Tyre for a two-wheeled balancing toy, fitted by the child. Distances run outward from its inner side; the axle is 28 mm above the floor.

The ABS rim has a flange 45.6 mm across and 1.2 thick at the inner side. From there its seat is 43.2 mm across and narrows by 1.2 degrees a side, out to 14.6 mm. Six keys, 0.9 high and 1.4 wide, stand on the seat from 1.2 to 7.3. A cap 47.8 mm across closes the outer side at 14.6. The robot's body is 1.8 mm from the inner side.

Each wheel carries 2.4 N and gets up to 0.080 N m, in quick reversals. To catch a 10 degree lean it must push with at least 0.5 N on smooth floors. It also turns on the spot. 60,000 a year.

Pushing 0.5 N under a 2.4 N load needs a friction coefficient of 0.21, with more in hand for sharp corrections, so the tyre is a soft TPE, moulded solid.

The axle height makes it 56 mm across. The tread is an arc that falls to 51 mm at the shoulders, so it touches the floor near its middle and scrubs little when the robot turns on the spot. At the crown it is about 6.7 mm thick.

The bore follows the rim's taper, 0.4 mm smaller, which is a stretch of about 1 % and easy for a child. That alone might creep round under reversals, so six grooves take the rim's keys. At stall each key sees 0.080 / 0.0216 / 6 = 0.6 N. A step at the inner side makes room for the flange. The gate is on the outer face, where the cap hides it.

The part in build123d (millimetres):

```python
"""Tyre."""

import math
from build123d import *

GAP = 0.1  # play round the rim's flange
ROOF = 1.2
WEB = 1
DRAFT = 0.5
TYRE_D = 56
TYRE_W = 14.6
TYRE_SHOULDER = 51
TYRE_STRETCH, TYRE_KEY = 0.4, (0.9, 1.4)  # on the rim's diameter; height and width of the keys that drive the tyre
RIM_D = 43.2
RIM_FLANGE = 45.6
RIM_DRAFT = 1.2
RIM_RIBS = 6


def drafted(x0, x1, y0, y1, z0, z1, grow=False, draft=DRAFT):
    """A block of these sizes at z0 whose sides lean in by the draft, or out."""
    lean = (z1 - z0) * math.tan(math.radians(-draft if grow else draft))
    return Solid.make_wedge(x1 - x0, z1 - z0, y1 - y0, lean, lean, x1 - x0 - lean, y1 - y0 - lean, Plane((x0, y1, z0), (1, 0, 0), (0, -1, 0)))


def add_tyre_keys(mode):
    height, width = TYRE_KEY
    with PolarLocations(RIM_D / 2, RIM_RIBS, 180 / RIM_RIBS):
        add(drafted(-WEB, height, -width / 2, width / 2, ROOF, TYRE_W / 2), mode=mode)


inner, seat, shoulder = (RIM_D - TYRE_STRETCH) / 2, RIM_FLANGE / 2 + GAP, TYRE_SHOULDER / 2
with BuildPart() as part:
    with BuildSketch(Plane.XZ) as section:
        with BuildLine():
            Polyline((shoulder, 0), (seat, 0), (seat, ROOF), (inner, ROOF), (inner - (TYRE_W - ROOF) * math.tan(math.radians(RIM_DRAFT)), TYRE_W), (shoulder, TYRE_W))
            ThreePointArc((shoulder, TYRE_W), (TYRE_D / 2, TYRE_W / 2), (shoulder, 0))
        make_face()
        fillet([v for v in section.vertices() if abs(v.X - shoulder) < GAP], 2)
    revolve(axis=Axis.Z)
    add_tyre_keys(Mode.SUBTRACT)

result = part.part
```
